Heavy H-beams lie in a row of V-shaped frames while they are welded, and this part is the longer side of each V, rising at 45 degrees. Taking the V's root as datum, it stands on a level base at that height and is held near its top by an upright post 100 mm wide, whose outer face is 910 mm out; nothing may reach beyond that face, because a portal runs past. Its upper face must pass through the root and bear beams up to 1,000 mm deep. Count on 5.9 kN straight down on one frame, lowered by crane and landing anywhere along the slope; 1,040 are needed a year.

At over a thousand a year, the part should be one cut length of stock. It is S235 channel, 100 x 50 x 6 mm, mitred at 45 degrees at both ends and welded.

- **Mitres:** the lower end lies flat on the base, and the upper end is cut plumb, flush with the post's outer face. The length along the middle is 1,187 mm.
- **Reach:** the upper face is 910 x 1.414 = 1,287 mm from root to tip, enough for the 1,000 mm beam.
- **Section:** the 100 mm side stands against the load, and a 50 mm flange bears the beam. Square to the slope, 5.9 kN becomes 4.2 kN. Halfway along the 1,116 mm between base and post it bends the arm with 1.17 kN m. The section modulus is 33,400 mm3, so the stress is 35 MPa.

The low stress is deliberate: a beam set down hard by the crane can load the arm several times over.

CAD program (build123d, mm):

```python
"""Vee long arm, drawn along Z from the middle of its lower end, with the channel's back on y = 0.

Its upper face looks toward +X, and the V's root lies at x = 50, z = -50.
"""

import math
from build123d import *

VEE_BAR = (100, 50, 6)
VEE_ROOT = 840
VEE_OUTER = 1750
VEE_SLANT = VEE_BAR[0] * math.sqrt(2)  # an arm's depth, measured plumb
CUT = Mode.SUBTRACT


def block(x0, x1, y0, y1, z0, z1, mode=Mode.ADD):
    with Locations(((x0 + x1) / 2, (y0 + y1) / 2, (z0 + z1) / 2)):
        Box(abs(x1 - x0), abs(y1 - y0), abs(z1 - z0), mode=mode)


def mitre(z, angle, keep):
    split(bisect_by=Plane((0, 0, z), z_dir=(-math.tan(math.radians(angle)), 0, 1)), keep=keep)


def vee_arm_length(tip):
    return (abs(tip - VEE_ROOT) - VEE_SLANT / 2) * math.sqrt(2)


size = VEE_BAR
length = vee_arm_length(VEE_OUTER)
mitres = (-45, 45)

w, h, wall = size
with BuildPart() as bar:
    block(-w / 2, w / 2, 0, h, -w, length + w)
    block(wall - w / 2, w / 2 - wall, wall, h, -w, length + w, CUT)
    mitre(0, mitres[0], Keep.TOP)
    mitre(length, mitres[1], Keep.BOTTOM)

result = bar.part
```
